Four joints of a small wooden figure each need a flexible link that bends about 23 times a minute, allows up to 18.5° each way, holds the two sections 0.6 mm apart and in line, and is stiff enough to share the bend evenly among the joints. From the joint's middle plane, each section starts at 0.3 mm and has a slit 0.4 mm high and 2.9 mm deep, whose floor is 0.8 mm flat and then curves away at radius 4.5; the first 1.1 mm of each slit is opened to 1 mm. The narrowest section is 5 mm wide, each section weighs under 2 g, and 1,600 links are used a year.

A link that bends for hours without play points to a thin film, not a hinge. I use polyester, laser-cut, 0.175 mm thick.

It is 6.4 mm long: two slits of 2.9 mm plus the 0.6 mm gap. Its ends copy the slit floors, so a strip pushed home on both sides sets the gap and squares the sections without a gauge. The width of 5 mm is what the narrowest section allows.

Glue holds only the ends. Between the wider mouths 0.6 + 2 × 1.1 = 2.8 mm stays free, and at 18.5° the surface strain is 0.0875 × 0.323 / 2.8 = 1.0%. The stiffness is about 3 mNm per radian, enough to guide sections of under 2 g.

A 0.8 mm hole near each end lets the glue lock through the film. The holes lie 2.1 mm from the middle, outside the bending length.

The part in CadQuery (millimetres):

```python
"""Spine strip."""

import cadquery as cq

GAP = 0.6
SLIT_DEPTH = 2.9
SLIT_FLAT = 0.8
SAW_D = 9
STRIP_T, STRIP_W, STRIP_L = 0.175, 5, 2 * SLIT_DEPTH + GAP
GLUE_KEY_D, GLUE_KEY_PITCH = 0.8, 4.2  # a hole in each end


def saw_cut(depth, flat):
    """What a keyseat cutter takes from a ridge at x = 0, toward +x."""
    return (
        cq.Workplane("XY")
        .center(depth - SAW_D / 2, 0)
        .slot2D(flat + SAW_D, SAW_D, 90)
        .extrude(STRIP_T, both=True)
    )


slit = saw_cut(SLIT_DEPTH, SLIT_FLAT).translate((GAP / 2, 0, 0))

result = (
    cq.Workplane("XY")
    .box(2 * STRIP_L, STRIP_W, STRIP_T)
    .intersect(slit)
    .intersect(slit.rotate((0, 0, 0), (0, 0, 1), 180))
    .faces(">Z")
    .workplane(origin=(0, 0, 0))
    .rarray(GLUE_KEY_PITCH, 1, 2, 1)
    .hole(GLUE_KEY_D)
)
```
